Steering pinion for a driverless tractor: it sits on a gearhead's shaft, pointing down, and turns the drive wheel's fork through a large ring gear.
- Ring gear: module 2, 20° pressure angle, 105 teeth, 126 mm between axes. Its teeth lie 13 to 39 mm below the shaft's shoulder.
- Shaft: 20 mm diameter, 34 mm long from the shoulder, with a 6 mm parallel key 28 mm long. An M6 end screw with a 28 mm washer holds the part against the shoulder.
- The gearhead goes in from above, through an 80 mm hole.
- Torque: 30 N m peak at the pinion, in both directions; up to 75 rpm.
- Little play, greased, no oil bath.
- 30 a year.

The centre distance fixes the teeth: 2 × 126/2 - 105 = 21. At 46 mm over the tips the pinion passes the 80 mm hole with the gearhead.

At the pitch radius of 21 mm, 30 N m is 1,430 N. A face of 22 mm gives a bending stress of 1,430/(22 × 2 × 0.33) = 98 MPa. Each pinion tooth meets the ring five times as often as a ring tooth meets it, and only under grease, so it is 42CrMo4, hardened. Each tooth is thinned by 0.08 mm for backlash.

The part is 35 mm long, 1 mm more than the shaft, so the washer clamps it and not the shaft's end. The teeth take the lower 22 mm, and above them a 32 mm hub reaches the shoulder. Over the keyway 5 mm of metal remains at the tooth roots, and almost 3 mm in the hub.

It is turned, broached and hobbed. The 20 mm bore is ground after hardening, which would distort it.

The model, in CadQuery:

```python
"""Pinion, the way up it is fitted: z = 0 is its lower end, and the shaft's shoulder is at z = 35."""

import math
import cadquery as cq


def sin(degrees):
    return math.sin(math.radians(degrees))


def cos(degrees):
    return math.cos(math.radians(degrees))


MODULE = 2
PINION_TEETH = 21
BACKLASH = 0.08
PINION_W, PINION_L, PINION_HUB, PINION_BORE, PINION_KEY, PINION_KEYWAY = 22, 35, 32, 20, 6, 12.8  # keyway DIN 6885


def spur_teeth(teeth):
    """Involute spur wheel, 20 degrees, with a tooth on +x."""
    pitch = MODULE * teeth / 2
    base, tip, root = pitch * cos(20), pitch + MODULE, pitch - 1.25 * MODULE
    involute = lambda r: math.degrees(math.sqrt(max((r / base) ** 2 - 1, 0)) - math.acos(min(base / r, 1)))
    half = lambda r: math.degrees((math.pi * MODULE / 2 - BACKLASH) / (2 * pitch)) + involute(pitch) - involute(r)
    flank = [(r, half(r)) for r in (root + 0.3 * MODULE, pitch - 0.35 * MODULE, pitch + 0.3 * MODULE, tip)]
    foot = (root, flank[0][1] + math.degrees(0.2 * MODULE / root))
    wheel = cq.Workplane("XY").moveTo(root * cos(foot[1]), -root * sin(foot[1]))
    for k in range(teeth):
        at = lambda r, a: (r * cos(360 * k / teeth + a), r * sin(360 * k / teeth + a))
        wheel = (
            wheel.lineTo(*at(flank[0][0], -flank[0][1]))
            .spline([at(r, -a) for r, a in flank[1:]], includeCurrent=True)
            .threePointArc(at(tip, 0), at(tip, flank[-1][1]))
            .spline([at(r, a) for r, a in flank[-2::-1]], includeCurrent=True)
            .lineTo(*at(*foot))
            .threePointArc(at(root, 180 / teeth), at(root, 360 / teeth - foot[1]))
        )
    return wheel.close()


PINION_TIP = MODULE * (PINION_TEETH + 2) / 2
PINION_PROFILE = [(PINION_BORE / 2, 0), (PINION_TIP, 0), (PINION_TIP, PINION_W), (PINION_HUB / 2, PINION_W), (PINION_HUB / 2, PINION_L - 1),
                  (PINION_HUB / 2 - 1, PINION_L), (PINION_BORE / 2 + 0.5, PINION_L), (PINION_BORE / 2, PINION_L - 0.5)]

keyway = cq.Workplane("XY").box(PINION_KEYWAY, PINION_KEY, PINION_L, centered=(False, True, False))

pinion = (
    cq.Workplane("XZ")
    .polyline(PINION_PROFILE)
    .close()
    .revolve(360, (0, 0, 0), (0, 1, 0))
    .intersect(spur_teeth(PINION_TEETH).extrude(PINION_L))
    .cut(keyway)
)

result = pinion
```
